- Seals the joint between two deck covers of an outdoor crawler against rain and slurry.
- Datum: the straight joint line (x = 0) and the deck's centreline (y = 0).
- The joint follows the first cover's edge. It is straight, except for a tongue from y = −23 to 39 that stands 62.5 mm forward, with 4 mm corner radii.
- The second cover leaves a channel beside that edge, 2 mm wide and 5 mm high, open below.
- A flat gasket under both covers crosses the joint at 60 to 64 mm either side of the centreline.
- The second cover comes off for service and goes back on the same seal.
- Need: 150 a year.

The seal must fill a channel that turns four corners. A straight strip bent round them would buckle and thin, so I cut the whole path in one piece from 5 mm closed-cell foam sheet. The sheet's thickness gives the 5 mm height. A laser needs no die, which suits 150 a year.

The strip is 3 mm wide in a 2 mm channel, so it is squeezed by a third. That takes up the unevenness of a painted edge and still lets the cover be pushed home by hand.

Both ends run to 68 mm from the centreline, past the outer edge of the flat gasket at 64 mm. The two seals therefore cross, and no gap is left at the corner. The strip is glued to the first cover, so it stays there while the second is lifted off.

The part in build123d (millimetres):

```python
"""Front seam seal. x = 0 is the middle of the deck, 58 mm behind the brief's joint line; y = 0 is the centreline, and the seal stands on z = 0."""

import functools
from build123d import *

BODY_W = 146
SIDE_Y = BODY_W / 2
FOAM_T = 3
SEAM_SEAL_H, SEAM_SEAL_Y = 5, 68
DECK_L = 256
SEAM_REAR = -46
SEAM_FRONT = 58
BAND_R = 43.5
BAND_X0 = -54
NOSE_X, NOSE_R = 118.5, 29  # front end and half width of the front tongue, without its margin
TONGUE_MARGIN, TONGUE_R = 2, 4
WORM_Y = 8
NOSE_Y0, NOSE_Y1 = WORM_Y - NOSE_R, WORM_Y + NOSE_R
Z = Vector(0, 0, 1)


@functools.cache
def cover_outline():
    """The plan of the first cover's flange, with a tongue on its rear edge and one on its front edge."""
    with BuildSketch() as plan:
        with BuildLine():
            rear, front, band = BAND_X0 - TONGUE_MARGIN, NOSE_X + TONGUE_MARGIN, BAND_R + TONGUE_MARGIN
            y0, y1 = NOSE_Y0 - TONGUE_MARGIN, NOSE_Y1 + TONGUE_MARGIN
            Polyline((SEAM_REAR, -SIDE_Y), (SEAM_FRONT, -SIDE_Y), (SEAM_FRONT, y0), (front, y0), (front, y1), (SEAM_FRONT, y1), (SEAM_FRONT, SIDE_Y), (SEAM_REAR, SIDE_Y),
                     (SEAM_REAR, band), (rear, band), (rear, -band), (SEAM_REAR, -band), close=True)
        make_face()
        fillet([v for v in plan.vertices() if abs(v.Y) < SIDE_Y - 1], TONGUE_R)
    return plan.sketch


def along_seam(end, width):
    """A strip of that width along the front (1) or rear (-1) edge of the first cover."""
    with BuildSketch() as strip:
        add(cover_outline())
        offset(amount=width)
        add(cover_outline(), mode=Mode.SUBTRACT)
        with Locations((end * DECK_L / 4, 0)):
            Rectangle(DECK_L / 2, 2 * SEAM_SEAL_Y, mode=Mode.INTERSECT)
    return strip.faces()[0]


end = 1

with BuildPart() as seal:
    extrude(along_seam(end, FOAM_T), SEAM_SEAL_H, dir=Z)

result = seal.part
```
